- Rear body of a 60 mm servo motor, to IP65. Datum: its front joint face, plus rearward; y is up, angles from +x.
- Stator housing: 56 mm bore, 54 x 1 O-ring. Four M3 screws at (±16.5, ±26.5), heads bearing at 5.
- Rear bearing: 26 outside, from 36 to 44, put in from behind; 52 N radial. It must slide axially under a spring preload.
- Brake: 49 across, but 50.8 at its front plate, from 6.7 to 8.5; rear face at 35, 2.2 N m. Three M2.5 on radius 21.5 at 90, 225 and 315 degrees; two 2.5 mm dowels at 30 and 150.
- Encoder base: face at 48, centred in the bearing's bore; M2.5 at (±21, 0).
- Cap: joint face at 42.5, 53 mm bore, 51 x 1 O-ring; M2.5 at (±26.7, ±16.5).
- Cable cover at y = -30: wires pass 4.6 behind the datum, through 10.6 x 7.2; M2 screws at 6, ±9.4 across.
- Earth screw, M3, at (0, -19), put in from the front; its lug seats at 40.
- Motor's mounting: four M5 screws on a 70 mm circle, at the corners; a driver must pass the housing to reach them.
- 20,000 a year.

So many seats and bosses in one shell call for a die casting. A380 is cast with 0.5 mm of stock on the brake seat, then turned from both ends, drilled, tapped and milled.

A wall 4.5 mm thick separates brake from encoder. The 26 mm bore runs straight through it, so the bearing can enter from behind and slide. A groove 27.2 mm across, near the rear face, takes a retaining ring that backs the preload spring.

Five bosses carry the brake's screws and dowels. Pockets 9 mm deep sink the screw heads below the encoder's face.

Full-width lugs, 5 mm thick, take the M3 heads. Behind them the sides are grooved, so that a driver reaches the screws. Both spigots carry O-ring grooves 0.8 mm deep. The cable cover's screw holes are blind, which keeps water out.

CAD program (build123d, mm):

```python
"""Rear housing. Its origin is the front joint face; sizes named at or _AT run from the motor's mounting face, 68 further forward."""

from math import cos, radians, sin, tan
from types import SimpleNamespace as Sizes
from build123d import *

def polar(r, angle):
    return r * cos(radians(angle)), r * sin(radians(angle))


SLIP = 0.04
DOWEL_PLAY = 0.03
LEAD_IN = 0.4
M2, M2_5, M3 = 2, 2.5, 3
PITCH = {M2: 0.4, M2_5: 0.45, M3: 0.5}
CLEAR = {M2: 2.4, M2_5: 2.9, M3: 3.4}
FRAME = 60
BOLT_CIRCLE = 70
REAR_AT = 68
CAP_AT = 110.5
REAR_L = CAP_AT - REAR_AT
RELIEF_R, EDGE_R = 5, 1.5
RELIEF = BOLT_CIRCLE / 2 * cos(radians(45)) - RELIEF_R
TIE_X = 16.5
TIE_Y = 26.5
TIE_GROOVE_R = 3.1
LUG_T = 5
REAR_DRAFT = 0.7
ROOM_DRAFT = 1.4
CORE_DRAFT = 3
STATOR_D = 56
CAP_REGISTER = 53
SPIGOT_L = 3.5
ROOM_D = 52.3
GROOVE_FROM = 0.7
GROOVE_W = 1.5
GROOVE_DEPTH = 0.8
EAR_X = 26.7
EAR_Y = 16.5
EAR_TAP = 7
REAR_BEARING = Sizes(bore=10, d=26, w=8, split=15.1, at=104)  # 6000, floating; it goes in from the encoder's side
WAVE = Sizes(d=25.6, bore=20.6, t=0.4, room=0.8, squeeze=0.8, waves=3)  # 111 N/mm
REAR_SHIM = Sizes(d=25.9, bore=19, t=0.5)  # DIN 988, between wave washer and circlip
REAR_SHIM_AT = REAR_BEARING.at + REAR_BEARING.w + WAVE.room
RETAINER_T, RETAINER_GROOVE = 1.2, 1.3  # DIN 472, 26 x 1.2
REAR_RETAINER = Sizes(at=REAR_SHIM_AT + REAR_SHIM.t, groove_d=27.2, bore=22, gap=5.5, eye_d=4, eye_angle=22, hole=2)
REAR_HUB_D, WALL_AT, WALL_R, DECK_D, DECK_AT = 31, 111.5, 3, 51, 116
CAST_STOCK = 0.5
BRAKE = Sizes(at=83, d=49, l=20, bore=13, flat=21, screw_r=22, screw_tap=5, mount_r=21.5, mount_tap=7)
BRAKE_MOUNTS = [polar(BRAKE.mount_r, angle) for angle in (90, 225, 315)]
BRAKE_DOWELS = [polar(BRAKE.mount_r, angle) for angle in (30, 150)]
DOWEL = Sizes(d=2.5, l=8, depth=5, drill=2.3, drill_depth=6)
BRAKE_SEAT_AT = BRAKE.at + BRAKE.l
INNER_BOSS_D, BRAKE_SEAT_D, HEAD_POCKET_D, BRAKE_SCREW_AT = 12.6, 49.6, 5.2, 107
EARTH = Sizes(x=0, y=-19, at=108, lug_t=0.8, eye_d=5.6, hole=3.2, barrel_d=3, barrel_l=4.5, reach=5.5, angle=325, screw_l=6)
BASE = Sizes(d=48, t=1.5, h=8.2, pilot_h=1.4, screw_r=21, swing=10, gap=14, post_d=5, post_hole=1.9, draft=1)
POWER_HOOD = Sizes(at=74, face=FRAME / 2, front=16, back=3.5, w=24.6, nose_w=24.6, shoulder=8, h=13, screw_y=9.4, cable=7.4, cable_z=6, window=(10.6, 7.2), window_at=72.6, window_r=1.1, depth=5.5, bush=4.5, slope=REAR_DRAFT)
HOOD_TAP = 3.4
ON_BASE = (Align.CENTER, Align.CENTER, Align.MIN)
ON_TOP = (Align.CENTER, Align.CENTER, Align.MAX)


def lean(length, angle):
    return length * tan(radians(angle))


def four(x, y):
    return [(x, y), (-x, y), (-x, -y), (x, -y)]


def near(vertices, points):
    """The vertex nearest to each point."""
    return [vertices.sort_by_distance(Vector(point))[0] for point in points]


def section(points, rounded=(), radius=0):
    """A half section of (r, z) points to revolve; the points numbered in rounded get a radius."""
    with BuildSketch(Plane.XZ) as sketch:
        Polygon(*points, align=None)
        if rounded:
            fillet(near(sketch.vertices(), [points[k] for k in rounded]), radius)
    return sketch.sketch


def annulus(d, bore, z=0):
    with BuildSketch(Plane.XY.offset(z)) as sketch:
        Circle(d / 2)
        Circle(bore / 2, mode=Mode.SUBTRACT)
    return sketch.sketch


def drafted(outline, height, angle):
    """An outline on z = 0, extruded with its sides leaning inward."""
    with BuildPart() as block:
        extrude(outline, height)
        draft(block.faces().sort_by(Axis.Z)[1:-1], Plane.XY, angle)
    return block.part


def spigot(register, root, way):
    """The outside of a spigot from its root to its tip, with the O-ring's groove."""
    r, floor = (register - SLIP) / 2, register / 2 - GROOVE_DEPTH
    steps = [(r, 0), (r, GROOVE_FROM), (floor, GROOVE_FROM), (floor, GROOVE_FROM + GROOVE_W), (r, GROOVE_FROM + GROOVE_W), (r, SPIGOT_L - LEAD_IN), (r - LEAD_IN, SPIGOT_L)]
    return [(radius, root + way * z) for radius, z in steps]


def retainer_groove(retainer):
    """The stations of a circlip's groove; the clip lies against its rear flank."""
    return retainer.at + RETAINER_T - RETAINER_GROOVE, retainer.at + RETAINER_T


def body_outline(grooved=False):
    """The square with its corner reliefs, and with or without the grooves for the tie screws."""
    half = FRAME / 2
    with BuildSketch() as sketch:
        Rectangle(FRAME, FRAME)
        with Locations(*four(RELIEF + half / 2, RELIEF + half / 2)):
            RectangleRounded(half, half, RELIEF_R, mode=Mode.SUBTRACT)
        corners = four(RELIEF, half)
        if grooved:
            x, y = TIE_X - TIE_GROOVE_R, TIE_Y - TIE_GROOVE_R
            with Locations(*four(x + half / 2, y + half / 2)):
                RectangleRounded(half, half, TIE_GROOVE_R, mode=Mode.SUBTRACT)
            corners = four(x, half) + four(RELIEF, y)
        fillet(near(sketch.vertices(), corners + four(half, RELIEF)), EDGE_R)
    return sketch.sketch


def rear_body():
    """The rear housing as cast and turned, before its holes; z = 0 is its front joint face."""
    wall, seat, deck = (station - REAR_AT for station in (WALL_AT, BRAKE_SEAT_AT, DECK_AT))
    hub, bore, cast_seat = REAR_HUB_D / 2, REAR_BEARING.d / 2, seat - CAST_STOCK
    with BuildPart() as housing:
        add(drafted(body_outline(grooved=True), REAR_L, REAR_DRAFT))
        add(drafted(body_outline(), LUG_T, REAR_DRAFT))
        revolve(section([(0, 0), *spigot(STATOR_D, 0, -1), (0, -SPIGOT_L)]), Axis.Z)
        revolve(section([(0, REAR_L), *spigot(CAP_REGISTER, REAR_L, 1), (DECK_D / 2, REAR_L + SPIGOT_L), (DECK_D / 2, deck), (0, deck)]), Axis.Z)
        floor = [(ROOM_D / 2 - lean(wall + SPIGOT_L, ROOM_DRAFT), wall), (hub + lean(wall - cast_seat, CORE_DRAFT), wall)]
        revolve(section([(0, -SPIGOT_L), (ROOM_D / 2, -SPIGOT_L), *floor, (hub, cast_seat), (0, cast_seat)], (2, 3), WALL_R), Axis.Z, mode=Mode.SUBTRACT)
        for (x, y), top in [*[(place, cast_seat) for place in BRAKE_MOUNTS + BRAKE_DOWELS], ((EARTH.x, EARTH.y), EARTH.at - REAR_AT)]:  # bosses
            with Locations((x, y, top)):
                boss = Cone(INNER_BOSS_D / 2, INNER_BOSS_D / 2 + lean(wall - top, CORE_DRAFT), wall - top, align=ON_BASE, mode=Mode.PRIVATE)
            add(boss & Solid.make_cylinder(DECK_D / 2, deck))
        brake_seat = [(0, cast_seat), (BRAKE_SEAT_D / 2, cast_seat), (BRAKE_SEAT_D / 2, seat)]
        bearing_seat = [(bore, seat), (bore, deck - LEAD_IN), (bore + LEAD_IN, deck), (0, deck)]
        revolve(section(brake_seat + bearing_seat), Axis.Z, mode=Mode.SUBTRACT)
        extrude(annulus(REAR_RETAINER.groove_d, REAR_RETAINER.bore, retainer_groove(REAR_RETAINER)[0] - REAR_AT), RETAINER_GROOVE, mode=Mode.SUBTRACT)
        depth = DECK_AT - BRAKE_SCREW_AT
        with Locations(*[(x, y, deck) for x, y in BRAKE_MOUNTS + BRAKE_DOWELS]):  # the bosses are cored; three take the heads of the brake's screws
            Cone(HEAD_POCKET_D / 2, HEAD_POCKET_D / 2 + lean(depth, CORE_DRAFT), depth, align=ON_TOP, mode=Mode.SUBTRACT)
    return housing.part


def hood_plane(hood, origin_at=0):
    """The face that a hood sits on, for a piece whose origin is at that station."""
    return Plane((0, -hood.face, hood.at - origin_at), x_dir=(0, 0, -1), z_dir=(0, -1, 0))


def window(hood, inset=0):
    with BuildSketch() as sketch, Locations((hood.at - hood.window_at, 0)):
        RectangleRounded(*(size - 2 * inset for size in reversed(hood.window)), hood.window_r - inset)
    return sketch.sketch


def outlet(hood, origin_at):
    """The window for the wires and the two blind tapped holes under a hood."""
    face = hood_plane(hood, origin_at)
    with BuildPart() as hollow:
        with BuildSketch(face):
            add(window(hood))
        extrude(amount=-hood.depth)
        with Locations(face), Locations((0, hood.screw_y), (0, -hood.screw_y)):
            Cylinder(M2 / 2, HOOD_TAP, align=ON_TOP)
            Cylinder((M2 - PITCH[M2]) / 2, HOOD_TAP + 2 * PITCH[M2], align=ON_TOP)
    return hollow.part


with BuildPart() as housing:
    add(rear_body())
    with Locations(*four(TIE_X, TIE_Y)):
        Hole(CLEAR[M3] / 2)
    with Locations(*BRAKE_MOUNTS):
        Hole(CLEAR[M2_5] / 2)
    with Locations(*BRAKE_DOWELS):
        Hole((DOWEL.d + DOWEL_PLAY) / 2)
    with Locations((EARTH.x, EARTH.y)):
        Hole(M3 / 2)
    with PolarLocations(BASE.screw_r, 2):
        Hole(M2_5 / 2)
    with Locations(Plane.XY.offset(REAR_L)), Locations(*four(EAR_X, EAR_Y)):
        Cylinder(M2_5 / 2, EAR_TAP, align=ON_TOP, mode=Mode.SUBTRACT)
        Cylinder((M2_5 - PITCH[M2_5]) / 2, EAR_TAP + 3 * PITCH[M2_5], align=ON_TOP, mode=Mode.SUBTRACT)
    add(outlet(POWER_HOOD, REAR_AT), mode=Mode.SUBTRACT)

result = housing.part
```
